This is the inner side wall of a gantry's end carriage, a welded box on two rail wheels. We need 24 a year. Positions are (along the rail from the carriage's middle, height above the rail foot), in mm.

- Wheel axles: (±1860, 334). At each, a bearing seat ring 275 across and 15 thick is welded in, then bored. Axles, up to 104 across, enter from below.
- Top plate: underside at 515, ending at ±1760. Bottom plate: upper face at 180, ending at ±1600. End plates: ±2110.
- Geared motor: axis at (−2049, 604), spigot 130, four M10 threads on a 165 circle. Its pinion drives a gear on the front axle.
- Guard posts, 35 across at the foot, stand on the outer face at (−2082, 218), (−1640, 218) and (−1892, 584).

Each seat takes 75 kN upward; the gear teeth push with up to 7 kN. Wet concrete splashes it.

The wheel seats and the motor belong on one plate, because the 330 mm between gear and pinion must survive welding. The seats can then be bored from the motor's pilot hole.

I laser-cut it from 15 mm S355, flush with the seat rings. The bearing pressure is 75 kN / (275 × 15 mm) = 18 MPa. Each ring hole is 275.3 across, with a 108 slot open to the lower edge for the axle.

The wall runs from 180 to 515 high. At the front a hump rises to 714 to hold the motor, with a 130.3 pilot hole and four 11 mm holes. The hump starts at −1789, clear of the top plate, and overhangs the end plate's line by 49 mm. Its sloping edge leaves 9 mm of plate beyond the upper guard post.

CAD program (build123d, mm):

```python
"""Sill inner web."""

import math
from build123d import *

Z = Vector(0, 0, 1)
BOTH = (-1, 1)
SLIP = 0.3  # a hole is this much wider than the seat ring or motor spigot that goes into it
CLEAR = {4: 4.5, 5: 5.5, 6: 7, 8: 9, 10: 11, 12: 13.5, 14: 15.5, 16: 17.5, 20: 22, 24: 26}
RAIL_H = 134
WHEEL_D = 400
WHEEL_Y = 1860
AXLE_Z = RAIL_H + WHEEL_D / 2
SILL_END = 2110
SILL_Z0 = 180
SILL_Z1 = 515
SILL_T = 15
SEAT_RING_D = 275
AXLE_SLOT = 108  # the seats are open below, so that a wheel set is pressed on the bench and changed as one
MODULE = 6
GEAR_TEETH = 70
PINION_TEETH = 40
GEAR_CENTRES, PINION_LEAN = MODULE * (GEAR_TEETH + PINION_TEETH) / 2, 35
TO_PINION = Vector(0, -math.sin(math.radians(PINION_LEAN)), math.cos(math.radians(PINION_LEAN)))
PINION = Vector(0, -WHEEL_Y, AXLE_Z) + TO_PINION * GEAR_CENTRES
DRIVE_PCD = 165
DRIVE_SPIGOT = 130


def polar(r, angle, centre=(0, 0)):
    return centre[0] + r * math.cos(math.radians(angle)), centre[1] + r * math.sin(math.radians(angle))


def circle_of(pcd, count, start=45, centre=(0, 0)):
    return [polar(pcd / 2, start + 360 * k / count, centre) for k in range(count)]


def four(across, up, centre=(0, 0)):
    return [(centre[0] + a * across / 2, centre[1] + b * up / 2) for a, b in ((-1, -1), (1, -1), (1, 1), (-1, 1))]


def plate(t, outline, corner=0, at=0, mode=Mode.ADD):
    """An outline, t thick about z = at."""
    with BuildSketch(Plane.XY.offset(at - t / 2), mode=Mode.PRIVATE) as sketch:
        Polygon(*outline, align=None)
        if corner:
            fillet(sketch.vertices(), corner)
    extrude(sketch.sketch, amount=t, dir=Z, mode=mode)


def holes(d, spots):
    with Locations(*spots):
        Hole(d / 2)


def open_seats():
    for s in BOTH:
        holes(SEAT_RING_D + SLIP, [(s * WHEEL_Y, AXLE_Z)])
        plate(SILL_T, four(AXLE_SLOT, AXLE_Z, (s * WHEEL_Y, AXLE_Z / 2)), mode=Mode.SUBTRACT)


y, z = PINION.Y, PINION.Z
with BuildPart() as web:
    plate(SILL_T, [(-SILL_END, SILL_Z0), (SILL_END, SILL_Z0), (SILL_END, SILL_Z1), (y + 260, SILL_Z1), (y + 70, z + 110), (y - 110, z + 110), (y - 110, SILL_Z1), (-SILL_END, SILL_Z1)])
    open_seats()
    holes(DRIVE_SPIGOT + SLIP, [(y, z)])
    holes(CLEAR[10], circle_of(DRIVE_PCD, 4, centre=(y, z)))

result = web.part
```
